Nineteen keys of an instrument's keypad come up through a face plate, which also carries their circuit board. Positions are x, y from the plate's middle, in mm.

- Seat: a recess of 82.6 x 120.6 mm in a plastic pod, 1.5 mm deep, with corners of 3 mm radius. The opening in its floor is 78 x 116 mm.
- Fifteen round caps of 15 mm: at x = -30, -10, 10 and 30 in the rows y = 49, -31 and -49, and at (-30, 30), (-30, -9) and (9, 10).
- Four cursor keys round (9, 10): quarters of a ring of 13 to 25 mm radius, 4.2 mm apart.
- The caps need 0.5 mm of play all round. Under the plate each round cap has a flange of 17 mm, which must not come through.
- The board hangs with its top 8 mm below the plate's face, from holes at (±20, ±40).
- Each switch takes 1.6 N.
- A printed film is glued over the whole face.
- 200 plates a year.

Nineteen openings in an area of 82 x 120 mm leave little material. Between the two lowest rows the web is 18 - 16 = 2 mm wide. I therefore make the plate of steel, 1.5 mm thick, which also fills the recess flush. It is DC01, laser-cut and zinc-plated; at 200 a year a punching tool wouldn't pay.

The round holes are 16 mm: the 15 mm cap with 0.5 mm of play. The 17 mm flange can't pass them. The cursor openings follow their keys with the same play. Four bridges, 3.2 mm wide, remain between them and hold the ring round the middle key.

Four 4.2 mm holes take threaded standoffs, which are pressed in. Steel grips them, and no screw heads lift the film. They stand in the spaces between the keys, with at least 3.3 mm of metal to the next opening.

The outline is 82 x 120 mm with 3 mm corners. It laps the recess's floor by 2 mm all round, where it is glued.

CAD program (build123d, mm):

```python
"""Keypad plate."""

import math
from build123d import *

UP = (0, 0, 1)
DOWN = (0, 0, -1)
ADD, CUT, KEEP = Mode.ADD, Mode.SUBTRACT, Mode.INTERSECT


def grid(dx, dy, x=0, y=0):
    return [(x + i * dx / 2, y + j * dy / 2) for i in (-1, 1) for j in (-1, 1)]


SHEET = 1.5
KEYPAD_W = 82
KEYPAD_H = 120
KEYPAD_POSTS = grid(40, 80)
KEY_D = 15
KEY_PITCH = 20
CURSOR_AT = (9, 10)
KEY_PLAY = 0.5
KEY_COLUMNS = [(k - 1.5) * KEY_PITCH for k in range(4)]
PALE_KEYS = [(x, 49) for x in KEY_COLUMNS] + [(KEY_COLUMNS[0], 30), (KEY_COLUMNS[0], -9)]
BLUE_KEYS = [(x, y) for x in KEY_COLUMNS for y in (-31, -49)] + [CURSOR_AT]


def on(at, way=UP, x=None):
    """The place at a point whose z axis points the given way."""
    return Location(Plane(origin=tuple(at), x_dir=x, z_dir=tuple(way)))


def block(x0, x1, y0, y1, z0, z1, r=0, mode=ADD, frame=Location()):
    """A block between its faces; r rounds the edges along z."""
    plane = Plane(frame * Pos((x0 + x1) / 2, (y0 + y1) / 2, z0))
    with BuildSketch(plane) as sketch:
        RectangleRounded(x1 - x0, y1 - y0, r) if r else Rectangle(x1 - x0, y1 - y0)
    return extrude(sketch.sketch, z1 - z0, dir=plane.z_dir, mode=mode)


def boss(d, spots, way, length, mode=ADD):
    with Locations(*[on(at, way) for at in spots]):
        Cylinder(d / 2, length, align=(Align.CENTER, Align.CENTER, Align.MIN), mode=mode)


def drill(d, spots, way, depth):
    boss(d, spots, way, depth, CUT)


def at_z(points, z):
    return [(x, y, z) for x, y, *_ in points]


def cursor_sector(grow):
    """A quarter of the cursor ring, pointing along x."""
    with BuildSketch() as sector:
        Circle(25 + grow)
        Circle(13 - grow, mode=CUT)
        tip = 3 - grow * math.sqrt(2)
        Polygon((tip, 0), (tip + 40, -40), (tip + 40, 40), align=None, mode=KEEP)
        fillet(sector.vertices().filter_by(lambda v: abs(v.Y) > 1), 2.5 + grow)
    return sector.sketch


def keypad_face(z0, z1):
    block(-KEYPAD_W / 2, KEYPAD_W / 2, -KEYPAD_H / 2, KEYPAD_H / 2, z0, z1, 3)
    drill(KEY_D + 2 * KEY_PLAY, at_z(PALE_KEYS + BLUE_KEYS, z0), UP, z1 - z0)
    for angle in range(0, 360, 90):
        extrude(Pos(*CURSOR_AT, z0) * Rot(0, 0, angle) * cursor_sector(KEY_PLAY), z1 - z0, dir=UP, mode=CUT)


with BuildPart() as plate:
    keypad_face(-SHEET, 0)
    drill(4.2, at_z(KEYPAD_POSTS, 0), DOWN, SHEET)

result = plate.part
```
